In a 2.5 m unmanned sailboat, a cross-frame 896 mm aft of the stem stiffens the hull, carries the aft end of the battery shelf and anchors two shrouds. Widths are from the centreline and heights from the hull's rim, in mm. The outside of the 3.3 mm plastic skin passes through (261, 0), (244, −97), (176, −261) and (0, −346). The deck structure's underside is at −4.5; the shelf, 170 wide, has its underside at −272. The frame is glued to skin, deck structure and shelf. Each shroud ends on a steel strap, 20 wide, with M5 bolts 222 off the centreline at −45 and −95; it pulls up to 800 N at +30, leaning 7° inboard. Bilge water must pass at the keel, and cables and sheet tubes above the shelf. The air is damp and salty; one is needed a year.

The shroud straps decide this frame. I cut it from 9 mm marine plywood by laser and varnish it, except on the edges to be glued and the strips of both faces that the glue's fillets cover along the skin; those I sand, the edges free of char, and leave bare.

- **Rim:** 45 mm deep inside the skin. Below about 38 mm, the strap's inner edge would overhang at the upper bolt.
- **Bolts:** the lean adds a couple, so the upper bolt carries about 470 N. On 5 × 9 mm of wood that is 10 MPa.
- **Shelf:** below −272 the frame is filled in, about 70 mm high at the keel. Its level top edge takes the shelf; above it the middle stays open for cables and tubes.
- **Outline:** a laser cuts square edges but the hull tapers, so the outline follows the smaller of the sections at the two faces.
- **Drain:** a 22 mm hole centred on the bottom edge leaves a half-round way for water.

The part in OpenSCAD (millimetres):

```openscad
// Aft shelf floor, drawn flat: x to starboard, y up from the hull's rim, z aft from the forward face.
//
// In the hull's functions x runs aft, y to starboard and z up.

$fn = 96;

SKIN = 3.3;
STEM_RAKE = 5;
TRANSOM_RAKE = 3;
// Station, half beam, depth, bilge and rise
LINES = [
    [6, 24, 340, 27, 8], [250, 97, 346, 68, 65], [500, 170, 349, 132, 100], [800, 243, 348, 211, 112], [1100, 291, 341, 268, 108],
    [1400, 318, 328, 302, 96], [1700, 328, 309, 316, 84], [2000, 321, 284, 313, 72], [2250, 305, 257, 300, 60], [2494, 282, 225, 280, 48]
];
STEM = LINES[0][0];
TRANSOM = LINES[len(LINES) - 1][0];
FLOOR_RUN = 0.65;  // how far the flat of the bottom reaches toward the bilge
BOND = 0.08;  // glue line against the skin
HEAVY_PLY = 9;
HEAVY_RIB_DEEP = 45;
LIMBER_D = 22;
SHELF_X = [660, 920];
SHELF_Z = -272;
FRAME_T = 9;
UNDER = -FRAME_T / 2;  // underside of the deck's frame, FRAME_T thick, in which a groove half through takes the hull's rim
CHAIN_BOLTS = [-45, -95];
CHAIN_Y = 222;
BOLT_D = 5.5;
SIDES = [-1, 1];
STEPS = 8;  // segments between two points of a spline

x = SHELF_X[1] - 15 - HEAVY_PLY;
thickness = HEAVY_PLY;
deep = HEAVY_RIB_DEEP;
floor_z = SHELF_Z;


function unit(v) = v / norm(v);
function reverse(v) = [for (i = [len(v) - 1 : -1 : 0]) v[i]];

// Slope at the first knot of the cubic through the first four points
function end_slope(t, p) =
    let (
        d = [for (i = [0 : 2]) (p[i + 1] - p[i]) / (t[i + 1] - t[i])],
        e = [for (i = [0 : 1]) (d[i + 1] - d[i]) / (t[i + 2] - t[i])],
        f = (e[1] - e[0]) / (t[3] - t[0])
    )
    d[0] + e[0] * (t[0] - t[1]) + f * (t[0] - t[1]) * (t[0] - t[2]);

// Slopes from knot i on, for spans h with the chords' slopes d
function inner_slopes(h, d, last, i, c0, g0) =
    i == len(h) ? [last] :
    let (
        w = 2 * (h[i - 1] + h[i]) - h[i] * c0,
        c = h[i - 1] / w,
        g = (3 * (h[i] * d[i - 1] + h[i - 1] * d[i]) - h[i] * g0) / w,
        rest = inner_slopes(h, d, last, i + 1, c, g)
    )
    concat([g - c * rest[0]], rest);

// Slopes at the knots t of the smooth cubic spline through the points p
function slopes(t, p) =
    let (
        h = [for (i = [0 : len(t) - 2]) t[i + 1] - t[i]],
        d = [for (i = [0 : len(t) - 2]) (p[i + 1] - p[i]) / h[i]],
        first = end_slope(t, p),
        last = end_slope(reverse(t), reverse(p))
    )
    concat([first], inner_slopes(h, d, last, 1, 0, first));

// Point of the spline at a share s of span i
function span_point(t, p, m, i, s) =
    let (h = t[i + 1] - t[i])
    p[i] + (p[i + 1] - p[i]) * (s * s * (3 - 2 * s))
        + m[i] * (h * s * (1 - s) * (1 - s)) - m[i + 1] * (h * s * s * (1 - s));

function spline_at(t, p, at) =
    let (i = max([for (j = [0 : len(t) - 2]) if (j == 0 || t[j] <= at) j]))
    span_point(t, p, slopes(t, p), i, (at - t[i]) / (t[i + 1] - t[i]));

function spline_points(t, p) =
    let (m = slopes(t, p), n = len(t) - 1)
    concat([for (i = [0 : n - 1], j = [0 : STEPS - 1]) span_point(t, p, m, i, j / STEPS)], [p[n]]);

// Running length of the chords up to each point
function chord_lengths(p, i = 0, run = 0) =
    i == len(p) - 1 ? [run] :
    concat([run], chord_lengths(p, i + 1, run + norm(p[i + 1] - p[i])));


// First of the four rows nearest to a station
function nearest(x, i = 0) =
    i + 4 < len(LINES) && x - LINES[i][0] > LINES[min(i + 4, len(LINES) - 1)][0] - x ? nearest(x, i + 1) : i;

function share(x, near, a, b = 0) =
    b == len(near) ? 1 :
    (a == b ? 1 : (x - near[b][0]) / (near[a][0] - near[b][0])) * share(x, near, a, b + 1);

// Station, half beam, depth, bilge and rise: the cubic through the four nearest rows
function hull_lines(x) =
    let (first = nearest(x), near = [for (i = [0 : 3]) LINES[first + i]])
    [for (a = [0 : 3]) share(x, near, a)] * near;

// The outer skin at a station: t runs from the port sheer (-1) over the keel (0) to the starboard sheer (1)
function hull_point(x, t) =
    let (
        row = hull_lines(x),
        beam = row[1], depth = row[2], bilge = row[3], rise = row[4],
        u = abs(t),
        aft = (x - STEM) / (TRANSOM - STEM),
        y = 3 * u * pow(1 - u, 2) * FLOOR_RUN * bilge + 3 * u * u * (1 - u) * bilge + pow(u, 3) * beam,
        z = 3 * u * u * (1 - u) * rise + (pow(u, 3) - 1) * depth
    )
    [x - z * tan(STEM_RAKE * (1 - aft) - TRANSOM_RAKE * aft), sign(t) * y, z];

// The point of the station that lies a wall's thickness inside the skin
function inboard(x, t, wall) =
    let (
        across = hull_point(x, t + 1e-4) - hull_point(x, t - 1e-4),
        normal = unit(cross(hull_point(x + 1e-3, t) - hull_point(x - 1e-3, t), across)),
        inward = unit(cross(cross(hull_point(x, 1) - hull_point(x, 0), [0, -1, 0]), across))
    )
    hull_point(x, t) + inward * (wall / (inward * normal));

// Section of the room a wall's thickness inside the hull, which runs on above the sheer
function hull_section(x, wall, count = 12) =
    let (
        stations = concat([STEM + wall], [for (i = [1 : len(LINES) - 2]) LINES[i][0]], [TRANSOM - wall]),
        points = [
            for (k = [-count : count])
                let (run = [for (station = stations) inboard(station, k / count * 1.03, wall)])
                spline_at([for (p = run) p[0]], [for (p = run) [p[1], p[2]]], x)
        ]
    )
    spline_points([for (k = [0 : 2 * count]) k], points);


// What fits across the hull from x to x + thickness, up to a height
module frame_outline(x, thickness, top) {
    intersection() {
        polygon(hull_section(x, SKIN + BOND));
        polygon(hull_section(x + thickness, SKIN + BOND));
        translate([-400, top - 400]) square([800, 400]);
    }
}

module opening() {
    inner = [for (k = [-12 : 12]) let (p = inboard(x, k / 11, SKIN + deep)) [p[1], p[2]]];
    intersection() {
        polygon(spline_points(chord_lengths(inner), inner));
        translate([-400, floor_z]) square([800, 600]);
    }
}

// A hole at a frame's foot, which lets bilge water through
module limber(x) {
    translate([0, SKIN - hull_lines(x)[2]]) circle(d = LIMBER_D);
}

linear_extrude(height = thickness)
    difference() {
        frame_outline(x, thickness, UNDER);
        opening();
        limber(x);
        for (s = SIDES, z = CHAIN_BOLTS)
            translate([s * CHAIN_Y, z]) circle(d = BOLT_D);
    }
```
